A 40.5 kV post current transformer is cast in epoxy. Its single primary turn runs down a column, through two ring cores and up again. This conductor is one side of that turn; its partner stands half a turn round the z axis. Positions are in mm from the centre of the foot, z upward.

- Core rod: along y at z = 120. Its shoulder is at y = 76, followed by a spigot of 24.9 diameter, 12 long.
- Terminal: 48 wide; its foot covers z = 635 to 659 and faces y = 28.
- Resin: a column of 100 diameter from z = 309 to 624, then a block of 54 x 96 up to z = 635; below them, a rib 112 wide that reaches y = 106.
- Earthed parts: windings up to y = 51 and z = 214; on one side a screen at y = 108, up to z = 147. The test voltage is 95 kV.
- Current: 1250 A, with 63 kA peak in a fault.
- Line pull: 500 N along y, at z = 695.
- Yearly need: 1,800.

The two ends set the shape: the conductor must be near the axis to fit the column, yet pass outside the cores. A 48 x 12 mm copper bar is therefore cranked outward by 60 mm at 45°, between z = 296 and 236. Bending keeps the current path in one piece, and the same shape serves both sides of the turn.

With its long edges rounded to 3 mm, the bar has 568 mm²: 1250/568 = 2.2 A/mm². The rounds also ease the field in the resin. About 14 mm of resin covers the bar in the column. Below, 25 mm separate it from the windings and 20 mm from the screen, so the test gives 95/20 = 4.8 kV/mm on average. The edges round the lower end, at z = 90, are rounded to 3 mm too. Left sharp, they would raise the field there far above that average, and partial discharges could eat through the resin to the screen or the windings.

A 25 mm hole takes the core rod's spigot, to be brazed. The top stands 24 mm out of the resin, as high as the terminal's foot. There the line's pull bends it with 500 N x 60 mm / 1,115 mm³ = 27 MPa. In a fault the two sides repel each other with up to 2 x 10⁻⁷ x 63,000²/0.044 = 18,000 N per metre, which the resin must hold.

The part in build123d (millimetres):

```python
"""Primary leg. One side of the single primary turn."""

from math import atan2, cos, degrees, dist, radians, sin
from build123d import *

def polar(radius, angle, about=(0, 0)):
    return (about[0] + radius * cos(radians(angle)), about[1] + radius * sin(radians(angle)))


def heading(start, end):
    return degrees(atan2(end[1] - start[1], end[0] - start[0]))


CT_H = 635
PRIMARY_W, PRIMARY_T, PRIMARY_R, PRIMARY_BAR_D, PRIMARY_TENON = 48, 12, 20, 30, 25
PRIMARY_TOP_Y, PRIMARY_LOW_Y, PRIMARY_CRANK_Z = 16, 76, 296
PRIMARY_EDGE_R = 3
CORE_Z = 120
TERMINAL_FOOT_H = 24
PRIMARY_PATH = [
    (PRIMARY_TOP_Y, CT_H + TERMINAL_FOOT_H),
    (PRIMARY_TOP_Y, PRIMARY_CRANK_Z),
    (PRIMARY_LOW_Y, PRIMARY_CRANK_Z - (PRIMARY_LOW_Y - PRIMARY_TOP_Y)),
    (PRIMARY_LOW_Y, CORE_Z - PRIMARY_BAR_D),
]
BACK = (0, 1, 0)
STANDING = (Align.CENTER, Align.CENTER, Align.MIN)


def drill(d, depth, way, *starts, mode=Mode.SUBTRACT):
    with Locations(*[Plane(origin=start, z_dir=way).location for start in starts]):
        Cylinder(d / 2, depth, align=STANDING, mode=mode)


def outline(points, plane=Plane.XY):
    """A closed outline; a third number rounds that corner."""
    with BuildSketch(plane) as sketch:
        Polygon(*[point[:2] for point in points], align=None)
        for radius in sorted({point[2] for point in points if len(point) > 2}):
            spots = [point[:2] for point in points if point[2:] == (radius,)]
            fillet([v for v in sketch.vertices() if any(dist((v.X, v.Y), spot) < 1e-4 for spot in spots)], radius)
    return sketch.sketch


def folded(points, thickness, radius, plane):
    """The section of bent sheet: the points run along one face, and the metal lies to their left. radius: one for all bends, or one for each."""
    ways = [heading(a, b) for a, b in zip(points, points[1:])]
    near, far = [points[0]], [polar(thickness, ways[0] + 90, points[0])]
    for point, before, after, inner in zip(points[1:], ways, ways[1:], radius if isinstance(radius, tuple) else [radius] * len(ways)):
        bend = (after - before + 180) % 360 - 180
        radii = (inner + thickness, inner) if bend > 0 else (inner, inner + thickness)
        near.append((*point, radii[0]))
        far.append((*polar(thickness / cos(radians(bend / 2)), before + bend / 2 + 90, point), radii[1]))
    return outline([*near, points[-1], polar(thickness, ways[-1] + 90, points[-1]), *far[::-1]], plane)


with BuildPart() as leg:
    extrude(folded(PRIMARY_PATH, PRIMARY_T, PRIMARY_R, Plane.YZ), PRIMARY_W / 2, both=True)
    ends = leg.faces().filter_by(Plane.XY).edges()
    long_edges = [edge for face in leg.faces().filter_by(Plane.YZ) for edge in face.edges() if edge not in ends]
    fillet([*long_edges, *ends.group_by(Axis.Z)[0]], PRIMARY_EDGE_R)  # the upper end stands out of the resin, and stays square
    drill(PRIMARY_TENON, PRIMARY_T, BACK, (0, PRIMARY_LOW_Y, CORE_Z))

result = leg.part
```
